Close the dry side of a track drive and carry its gears. Datum: midway between axles, mid-track; x along, y up, z outward, mm.

- Track hood: meets you at z 11, x ±58, y -12 to 25.5; screws (±53, 20.5), (0, -6). Inside is wet, 2.6 kPa vacuum; the wheels in it reach z 9.3.
- Output at (32.85, 0): 9 mm journal, 9 x 1.5 O-ring, three 15-tooth module 0.5 planets on radius 6.75, z 15.4 to 22.1. Fixed 42-tooth ring; 0.96 N m at stall.
- Worm wheel above them: 21 mm across.
- Worm axis: y 13, z 26. Motor 24.4 x 30.8, face at x 19.75 with a 6.4 x 1.7 boss, 21 mm encoder at its rear; bearing 6 x 3 from x 39.85; thrust 30 N at stall.
- Cover: from z 26; screws (9, -4.9), (-2, 30.9), (38, 22.7).
- Idler pin: 3 mm, at (-32.85, 0), ends at z 17; 21 N.
- Floor screws, vertical: (x, z) = (54, 19.5), (-24, 17.5), heads at y -3; their bosses end at y -6.
- Floor: top at y -13, with a 1.5 mm foam gasket that your foot and the hood's squeeze to 1 mm.

100,000 yearly; two tool slides at most.

Gear centres decide this part, so ring gear, seal gland, motor bed and bearing seat are all in one moulding. Nothing is left to adjust. Acetal makes a good ring gear and needs no insert.

A 2 mm plate closes the hood. On it stands the gear case, with a room of 11.1 mm radius round the worm wheel. The case and motor bed split at the worm's axis, z = 26, so motor and bearing drop into half-round seats. Two ribs carry the motor, and shoulders hold the bearing both ways.

The gland is 11.5 mm across. That leaves 1.25 mm for the 1.5 mm O-ring, a squeeze of 17 %. The idler pin presses into a 2.92 mm bore, 6 mm long.

Lips on the inner face lead the plate into the hood. The two lug holes run across the mould's pull, so they use the two slides. All else leaves straight, with 0.6 degrees of draft on the walls.

The model, in CadQuery:

```python
"""Gear shell. Closes the track shell. On its dry outer side stand the motor bed and the gear case, with the ring gear in it; an O-ring seals the output."""

import math
import cadquery as cq

WALL = 2
THIN = 1.6
DRAFT = 0.6
RIB = 1.2
PILOT = 2.3
CLEAR = 3.3
BOSS = 6
TAPE = (1, 0.7)  # foam tape on the motor, free and squeezed
LEAD_IN = 0.3
FLOOR_Z = 7
FLOOR_TOP = FLOOR_Z + WALL
TRACK_R = 22
T5_PITCH = 5  # T5 tooth form
WHEEL_TEETH = 25
TRACK_TEETH = 51
TRACK_FREE = (TRACK_TEETH - WHEEL_TEETH) * T5_PITCH / 4  # half the track's centre distance as moulded
TRACK_STRETCH = 0.7  # the axles stand so much further apart: 20 N in each run
AXLE = TRACK_FREE + TRACK_STRETCH / 2
WHEEL_HALF = 7.8
FLANGE = (42, 1.5)
WHEEL_END = WHEEL_HALF + FLANGE[1]
SHOULDER_Z = WHEEL_END + 0.1  # inner end of the journal
PIN_D = 3  # ISO 2338
PIN_FOOT = -15
PIN_LENGTHS = (50, 32)
MODULE = 0.5
RING = 42
WORM_WHEEL = 40
SHIFT = 0.15
BACKLASH = 0.1
SHELL_IN = 11
SHELL_OUT = SHELL_IN + WALL
SHELL_HALF = 58
SHELL_TOP = 25.5
SHELL_FOOT = FLOOR_TOP + 1 - TRACK_R
SHELL_SCREWS = [(-53, 20.5), (53, 20.5), (0, -6)]
GEAR_LUGS = [(54, 19.5), (-24, 17.5)]
LUG_Z = (16, 19)
O_RING = (9, 1.5)  # on the carrier's journal
GLAND = (1.25, 1.9)  # depth and length
DISC_Z = (SHELL_OUT + 0.1, SHELL_OUT + 2.3)
RING_TOP = 22
WORM_Z = 26
WORM_PITCH_D = 6
WORM_Y = (MODULE * WORM_WHEEL + WORM_PITCH_D) / 2
GEAR_ROOM = 11.1
BEARING = (2, 6, 3)  # 692, at the worm's far end; it takes the thrust both ways
BEARING_X = 7  # from the worm's middle
COVER_SCREWS = [(9, -4.9), (-2, 30.9), (38, 22.7)]
MOTOR_D = 24.4
MOTOR_L = 30.8
MOTOR_BOSS = (6.4, 1.7)
MOTOR_FACE = AXLE - GEAR_ROOM - WALL
MOTOR_REAR = MOTOR_FACE - MOTOR_L
CRADLES = (MOTOR_FACE - 6, MOTOR_REAR + 7)


def polar(radius, degrees):
    return radius * math.cos(math.radians(degrees)), radius * math.sin(math.radians(degrees))


def lean(height, taper=DRAFT):
    return height * math.tan(math.radians(taper))


def upward(z, x=0, y=0):
    return cq.Workplane("XY", origin=(x, y, z))


def turned(points, x, y=0):
    """Revolves an outline of (radius, height) about an upright axis."""
    return cq.Workplane("XZ", origin=(x, y, 0)).polyline(points).close().revolve(360, (0, 0, 0), (0, 1, 0))


def pin_hole(diameter, x, mouth, end):
    """A straight bore along z, with a lead-in at its mouth."""
    radius, way = diameter / 2, math.copysign(1, end - mouth)
    return turned([(0, mouth), (radius + LEAD_IN, mouth), (radius, mouth + way * LEAD_IN), (radius, end), (0, end)], x)


def gear(plane, teeth, shift, tip, root, play):
    """Involute teeth of 20 degrees, one of them on +x."""
    pitch, angle = MODULE * teeth / 2, math.radians(20)
    base, outer, inner = pitch * math.cos(angle), pitch + MODULE * (tip + shift), pitch - MODULE * (root - shift)
    middle = (inner + outer) / 2

    def half(r):
        roll = math.acos(base / r)
        return math.degrees((math.pi / 2 + 2 * shift * math.tan(angle) - play / MODULE) / teeth + math.tan(angle) - angle - math.tan(roll) + roll)

    wheel = plane.moveTo(*polar(inner, -half(inner)))
    for k in range(teeth):
        turn = 360 * k / teeth
        wheel = (
            wheel.threePointArc(polar(middle, turn - half(middle)), polar(outer, turn - half(outer)))
            .lineTo(*polar(outer, turn + half(outer)))
            .threePointArc(polar(middle, turn + half(middle)), polar(inner, turn + half(inner)))
            .lineTo(*polar(inner, turn + 360 / teeth - half(inner)))
        )
    return wheel.close()


WORM_D = WORM_PITCH_D + 2 * MODULE
CASE_TOP = WORM_Y + WORM_D / 2 + 1


def gear_case_plan(z, top, grow=0):
    """Round the worm wheel and the worm."""
    reach, rise = GEAR_ROOM + grow, 0.4 * grow  # the wall thins toward the gasket
    return (
        upward(z)
        .moveTo(AXLE - reach, rise)
        .lineTo(AXLE - reach, top + grow)
        .lineTo(AXLE + reach, top + grow)
        .lineTo(AXLE + reach, rise)
        .threePointArc((AXLE, rise - reach), (AXLE - reach, rise))
        .close()
    )


BAY = (MOTOR_REAR - 0.4, MOTOR_FACE, MOTOR_D / 2 + TAPE[1])  # rear, front, half width
BAY_POCKETS = [(BAY[0], CRADLES[1] - 0.8), (CRADLES[1] + 0.8, CRADLES[0] - 0.8), (CRADLES[0] + 0.8, BAY[1] + lean(BAY[2]))]
MOTOR_AXIS = cq.Plane((0, WORM_Y, WORM_Z), (0, 0, 1), (1, 0, 0))
SPIGOT = 0.8


def bay_plan(z, rear, front, half):
    return upward(z, (rear + front) / 2, WORM_Y).rect(front - rear, 2 * half)


def motor_bore(diameter, x0, x1):
    return cq.Workplane(MOTOR_AXIS).workplane(offset=x0).circle(diameter / 2).extrude(x1 - x0)


def cover_ears(z, width):
    middles = [(x, y + math.copysign(1.8, WORM_Y - y)) for x, y in COVER_SCREWS]
    return upward(z).pushPoints(middles).slot2D(3.6 + width, width, 90)


ring_tip, slope = MODULE * (RING / 2 - 0.55 - SHIFT), lean(WORM_Z - SHELL_OUT)
inner, gland, pin_end = SHELL_HALF - WALL - 0.1, O_RING[0] + 2 * GLAND[0], PIN_FOOT + PIN_LENGTHS[1]
bay_foot = (BAY[0] - WALL - slope, BAY[1] + WALL + slope, BAY[2] + THIN + slope)
height = WORM_Z - SHELL_OUT

# plate
shell = (
    upward(SHELL_IN, 0, (SHELL_TOP + SHELL_FOOT) / 2)
    .rect(2 * SHELL_HALF, SHELL_TOP - SHELL_FOOT)
    .extrude(WALL)
    .edges("|Z and >Y")
    .fillet(5)
    .union(bay_plan(SHELL_IN, *bay_foot).extrude(WALL))
    .union(cover_ears(SHELL_IN, BOSS + 2 * slope).extrude(WALL))
)

# gear case, motor bed and the bosses of the cover's screws
shell = (
    shell.union(gear_case_plan(SHELL_OUT, CASE_TOP, THIN + slope).extrude(height, taper=DRAFT))
    .union(bay_plan(SHELL_OUT, *bay_foot).extrude(height, taper=DRAFT))
    .union(upward(SHELL_OUT).pushPoints(COVER_SCREWS).circle(BOSS / 2 + slope).extrude(height + SPIGOT, taper=DRAFT))
    .union(cover_ears(SHELL_OUT, 3).extrude(height, taper=DRAFT))
)

# inside the gear case, which keeps a block in one corner for the worm's bearing
block_x, block_y = AXLE + BEARING_X - RIB, WORM_Y - BEARING[1] / 2 - RIB
room_left, room_foot, depth = AXLE - GEAR_ROOM, block_y / 2, WORM_Z - RING_TOP
worm_room = (
    upward(WORM_Z, (room_left + block_x) / 2, (room_foot + CASE_TOP) / 2)
    .rect(block_x - room_left, CASE_TOP - room_foot)
    .extrude(-depth, taper=DRAFT)
)
block_relief = (
    upward(WORM_Z, AXLE)
    .circle(GEAR_ROOM)
    .extrude(-depth, taper=DRAFT)
    .intersect(upward(RING_TOP, block_x, block_y).box(4, 4, 10))
)
shell = shell.cut(gear_case_plan(WORM_Z, block_y).extrude(-depth, taper=DRAFT)).cut(worm_room).cut(block_relief)

# under the worm
core = RING_TOP - THIN - SHELL_IN
coring = (
    upward(SHELL_IN, AXLE, WORM_Y)
    .placeSketch(cq.Sketch().rect(2 * GEAR_ROOM, WORM_D + 2).vertices().fillet(1))
    .extrude(core, taper=DRAFT)
    .cut(upward(SHELL_IN, AXLE).circle(GEAR_ROOM + 1.5).extrude(core, taper=-DRAFT))
)
shell = shell.cut(coring)

# ring gear
shell = shell.cut(
    gear(upward(RING_TOP, AXLE), RING, -SHIFT, 1.15, 0.55, -BACKLASH / 2).extrude(DISC_Z[1] - 0.1 - RING_TOP)
).cut(
    turned(
        [
            (0, SHELL_OUT),
            (ring_tip - 0.2, SHELL_OUT),
            (ring_tip - 0.05, DISC_Z[1] - 0.1),
            (ring_tip - 0.05, RING_TOP - 2 * LEAD_IN),
            (ring_tip + 0.7, RING_TOP),
            (0, RING_TOP),
        ],
        AXLE,
    )
)  # room for the carrier, and the lead-in of the teeth

# O-ring gland and the journal's way through
shell = (
    shell.union(upward(SHELL_IN, AXLE).circle(gland / 2 + 1.5).extrude(-1.1))
    .cut(pin_hole(gland, AXLE, SHELL_OUT, SHELL_OUT - GLAND[1]))
    .cut(upward(SHELL_OUT, AXLE).circle(O_RING[0] / 2 + 0.2).extrude(SHOULDER_Z - SHELL_OUT))
)

for rear, front in BAY_POCKETS:
    shell = shell.cut(bay_plan(WORM_Z, rear, front, BAY[2]).extrude(-height, taper=DRAFT))

# what holds the motor: its can, the boss on its face, the worm's bearing between two shoulders, and the way out for its encoder
for rib in CRADLES:
    shell = shell.cut(motor_bore(MOTOR_D, rib - 1.2, rib + 1.2))
shell = (
    shell.cut(motor_bore(MOTOR_BOSS[0] + 0.1, MOTOR_FACE - 1, MOTOR_FACE + WALL + 0.5))
    .cut(motor_bore(BEARING[1], AXLE + BEARING_X - 0.02, AXLE + BEARING_X + BEARING[2] + 0.02))
    .cut(motor_bore(BEARING[1] - 1.4, AXLE, AXLE + GEAR_ROOM))
    .cut(motor_bore(MOTOR_D - 3, BAY[0] - WALL - 1, BAY[0] + 1))
)
shell = shell.cut(upward(WORM_Z + SPIGOT).pushPoints(COVER_SCREWS).circle(PILOT / 2).extrude(-height - SPIGOT, taper=DRAFT))

# lips lead it into the track shell
shell = shell.union(
    upward(SHELL_IN, 0, SHELL_TOP - WALL - 0.2 - RIB / 2).rect(2 * inner - 20, RIB + 0.2).extrude(-1.2, taper=12)
).union(
    upward(SHELL_IN)
    .pushPoints([(side * (inner - RIB / 2 - 0.1), 3) for side in (-1, 1)])
    .rect(RIB + 0.2, 24)
    .extrude(-1.2, taper=12)
)

# pin and screws
shell = (
    shell.union(upward(SHELL_OUT, -AXLE).circle(7.4 / 2).extrude(pin_end + 1.4 - SHELL_OUT, taper=2))
    .cut(pin_hole(PIN_D - 0.08, -AXLE, SHELL_IN, pin_end))
    .cut(upward(SHELL_IN).pushPoints(SHELL_SCREWS).circle(CLEAR / 2).extrude(WALL))
)

# lugs, drafted along the pull, and at their size where the screw at z goes through
for x, z in GEAR_LUGS:
    lug = (
        upward(SHELL_OUT, x, sum(LUG_Z) / 2 - TRACK_R)
        .rect(7.6, LUG_Z[1] - LUG_Z[0] + 2 * lean(z - SHELL_OUT))
        .extrude(z + 3.6 - SHELL_OUT, taper=DRAFT)
    )
    lug_hole = cq.Workplane("XZ", origin=(x, LUG_Z[1] - TRACK_R + 1, z)).circle(CLEAR / 2).extrude(5)
    shell = shell.union(lug).cut(lug_hole)

result = shell
```
